Wanted: the piece that holds a bellows suction cup on the front of a hollow rod and clamps a plate there at the same time. It comes off when the plate is serviced.

From the rod's end face, taken as zero, the rod has a 12 mm seat 6.5 mm deep, then M10 × 1 to 21 mm. In front of zero lies the plate's web, 3 mm thick, with a 12.5 mm hole.

The cup is polyurethane, with a neck 9 mm in bore and 6 mm long that stretches over whatever holds it. It may pull with 34 N, and the cylinder pushes with up to 603 N.

Vacuum of 0.6 bar passes through, at least 3 mm wide, with no leak from outside. It rides on the moving rod, so weight counts. 2,000 a year.

One hollow screw does both jobs. Turned from 17 mm hexagon bar, it has its spanner faces without milling. 6061-T6 keeps it light, and it is anodised.

The hexagon is 5 mm high and bears on the plate's web. Behind it an 11.96 mm pilot passes the web and enters the rod's seat, where an O-ring in its groove stops outside air. An 8.5 mm relief and the M10 × 1 thread follow.

I tighten to 9 N m with medium thread lock, so it can be undone. That gives about 4.5 kN, or 102 MPa on the relief's 44 mm² round the 4 mm hole.

In front is a 10 mm post, 6 mm long, which stretches the 9 mm neck enough to seal. A 12 mm bead behind the neck's end holds the cup, and its tapered tip lets the rubber slide on.

The model, in CadQuery:

```python
"""Cup fitting. A hollow screw: its hexagon clamps the tool plate to the rod, and its beaded post holds the cup."""

import math

import cadquery as cq

SLIP_FIT = 0.04
EDGE = 0.3  # broken edges
GLAND_DEPTH = 1.15
GLAND_W = 2.1
PILOT_D = 12
PILOT_L = 6
PILOT_RING_AT = 3.3
STUD_D, STUD_PITCH, STUD_THREAD, RELIEF_D, RELIEF_L = 10, 1, 11, 8.5, 2  # M10 x 1
STUD_L = STUD_THREAD + RELIEF_L + PILOT_L
FLAT_L = 7
PLATE_T = 10
PLATE_WEB = PLATE_T - FLAT_L
HEX_AF, HEX_H, POST_D, POST_L, BEAD_D, BEAD_L, FITTING_HOLE = 17, 5, 10, 6, 12, 3, 4


def turned(*points):
    """A round shape: its half section (radius, z) revolved about z."""
    return cq.Workplane("XZ").polyline(points).close().revolve(360, (0, 0, 0), (0, 1, 0))


def band(d1, d2, z, width):
    """A groove or ring between two diameters, from z upward."""
    return turned((d1 / 2, z), (d2 / 2, z), (d2 / 2, z + width), (d1 / 2, z + width))


def gland(d, z):
    """The groove for a static O-ring in a shaft of diameter d, centred on z."""
    return band(d - 2 * GLAND_DEPTH, d, z - GLAND_W / 2, GLAND_W)


def stud():
    """Outline of the thread, relief and pilot that reach from z = 0 down into a rod."""
    pilot, tip = (PILOT_D - SLIP_FIT) / 2, 0.7 * STUD_PITCH
    return [(STUD_D / 2 - tip, -STUD_L), (STUD_D / 2, tip - STUD_L), (STUD_D / 2, STUD_THREAD - STUD_L), (RELIEF_D / 2, STUD_THREAD - STUD_L),
            (RELIEF_D / 2, -PILOT_L), (pilot - EDGE, -PILOT_L), (pilot, EDGE - PILOT_L)]


root = PLATE_WEB + HEX_H
bead, end = root + POST_L, root + POST_L + BEAD_L
body = turned((0, -STUD_L), *stud(), ((PILOT_D - SLIP_FIT) / 2, root), (POST_D / 2, root), (POST_D / 2, bead), (BEAD_D / 2, bead),
              (BEAD_D / 2, bead + BEAD_L / 3), (POST_D / 2 - EDGE, end), (0, end))
fitting = (
    cq.Workplane("XY", origin=(0, 0, PLATE_WEB))
    .polygon(6, HEX_AF / math.cos(math.pi / 6))
    .extrude(HEX_H)
    .union(body)
    .cut(gland(PILOT_D, -PILOT_RING_AT))
    .faces(">Z").workplane(origin=(0, 0, end))
    .hole(FITTING_HOLE)
)

result = fitting
```
